- Job: hold the nose of a shoe cleat on one face of a bicycle pedal, and give the cleat a surface to stand on.
- Datum: spindle axis under the cleat's centre; x toward the toe, y sideways, z out of the face, in mm.
- Pedal body: two round seats at z 8, radius 5.4, centred at x 6.1, y ±9.75. Each has an M3.5 thread for a 90-degree countersunk screw with a 6.5 head.
- Cleat: underside at z 10. Its nose ends in a nub of about 6 radius, with its tip at x 18. Ledges beside the nub reach nearly z 13. The nose slides in from behind.
- Loads: 150 N upward at the nose, and the foot's weight on the seats. The cleat's steel rubs on the hook at every entry.
- Mud must be able to fall out.
- Needed: 80,000 a year.

A steel cleat rubs here, so the surface must be hard while the core stays tough. I bend the hook from 2 mm S355 strip in a progressive die and case-harden it. The screw holes are drilled and countersunk after bending, because they lie close to a bend.

Two round feet of 5.1 mm radius fill the seats and bring the standing surface to z 10. From them two legs rise to a lip with its underside at z 13, which leaves 3 mm for the ledges. A notch of 6.4 mm radius, 2.6 mm deep at its upper face, centres the nub. In front the sheet turns down into a nose that stiffens the lip.

Each leg is about 5 mm wide. The weakest section runs across the screw holes: 150 N x 12 mm / (2 x 2.9 mm³) gives about 310 MPa, within the strip's 355 MPa. The space between the legs is open, for the cleat's nose and for mud.

CAD program (CadQuery, mm):

```python
"""Toe hook."""

import math
import cadquery as cq

SCREW_X, SCREW_Y = 6.1, 9.75
SEAT_Z = 8
SHEET, BEND_R = 2, 1.6
FOOT_Z, LIP_Z = SEAT_Z + SHEET, 15  # heights
NOTCH_X, NOTCH_R = 18.1, 6.4
HOOK_PROFILE = [(0, FOOT_Z), (10.3, FOOT_Z), (12.5, 13.4), (16, LIP_Z), (21.4, LIP_Z), (23.3, 10.1), (27, 8.4)]
HOOK_OUTSIDE, HOOK_WINDOW = [(9.3, 15.5), (25.8, 9.4), (25.8, 0)], [(15.5, 0), (15.5, 6.5), (10.8, 9.4)]
FOOT_R = 5.1
FOOT_FROM = 103
FOOT_ARC = 229
HOOK_HOLE = 3.9
HOOK_SINK = 6.9
SIDES = (1, -1)


def below_sheet(corners):
    """A block whose top is the outer face of a sheet bent at corners."""
    block = (
        cq.Workplane("XZ")
        .polyline([*corners, (corners[-1][0], 0), (corners[0][0], 0)])
        .close()
        .extrude(40, both=True)
    )
    for a, b, c in zip(corners, corners[1:], corners[2:]):
        turn = (b[0] - a[0]) * (c[1] - b[1]) - (b[1] - a[1]) * (c[0] - b[0])
        corner = cq.selectors.NearestToPointSelector((b[0], 0, b[1]))
        block = block.edges("|Y").edges(corner).fillet(BEND_R if turn > 0 else BEND_R + SHEET)
    return block


def pressing(corners, trim):
    """A sheet bent at corners, as far as it lies in trim, with its cut edges square to its faces."""
    block = below_sheet(corners).intersect(trim)
    outer = block.faces().filter(lambda f: f.normalAt().z > 0.1).vals()
    first, *rest = [cq.Solid.makeSolid(face.thicken(-SHEET).Shells()[0]) for face in outer]
    return cq.Workplane(obj=first.fuse(*rest)).clean()


def foot_point(angle):
    """The point of the foot's round edge at an angle in degrees."""
    a = math.radians(angle)
    return (SCREW_X + FOOT_R * math.cos(a), SCREW_Y + FOOT_R * math.sin(a))


trim = (
    cq.Workplane("XY")
    .moveTo(*foot_point(FOOT_FROM))
    .threePointArc(foot_point(FOOT_FROM + FOOT_ARC / 2), foot_point(FOOT_FROM + FOOT_ARC))
    .lineTo(*HOOK_WINDOW[2])
    .lineTo(*HOOK_WINDOW[1])
    .lineTo(*HOOK_WINDOW[0])
    .lineTo(*HOOK_OUTSIDE[2])
    .lineTo(*HOOK_OUTSIDE[1])
    .lineTo(*HOOK_OUTSIDE[0])
    .close()
    .extrude(20)
)
for (x, y), radius in [(HOOK_OUTSIDE[0], 3), (HOOK_OUTSIDE[1], 4), (HOOK_WINDOW[1], 1), (HOOK_WINDOW[2], 0.8)]:
    trim = trim.edges("|Z").edges(cq.selectors.NearestToPointSelector((x, y, 10))).fillet(radius)
trim = trim.mirror("XZ", union=True)

notch_from = HOOK_WINDOW[0][0] - 1
notch_y = math.sqrt(NOTCH_R**2 - (notch_from - (NOTCH_X - NOTCH_R)) ** 2)
notch = (
    cq.Workplane("XY")
    .moveTo(notch_from, -notch_y)
    .threePointArc((NOTCH_X, 0), (notch_from, notch_y))
    .close()
    .extrude(20)
)
trim = trim.cut(notch)

sheet = pressing(HOOK_PROFILE, trim)
screws = [(SCREW_X, side * SCREW_Y) for side in SIDES]
# room for the screw heads where the bend begins
heads = cq.Workplane("XY", origin=(0, 0, FOOT_Z)).pushPoints(screws).circle(HOOK_SINK / 2).extrude(3)
hook = (
    cq.Workplane("XY", origin=(0, 0, FOOT_Z))
    .add(sheet.cut(heads))
    .pushPoints(screws)
    .cskHole(HOOK_HOLE, HOOK_SINK, 90, depth=3)
)

result = hook
```
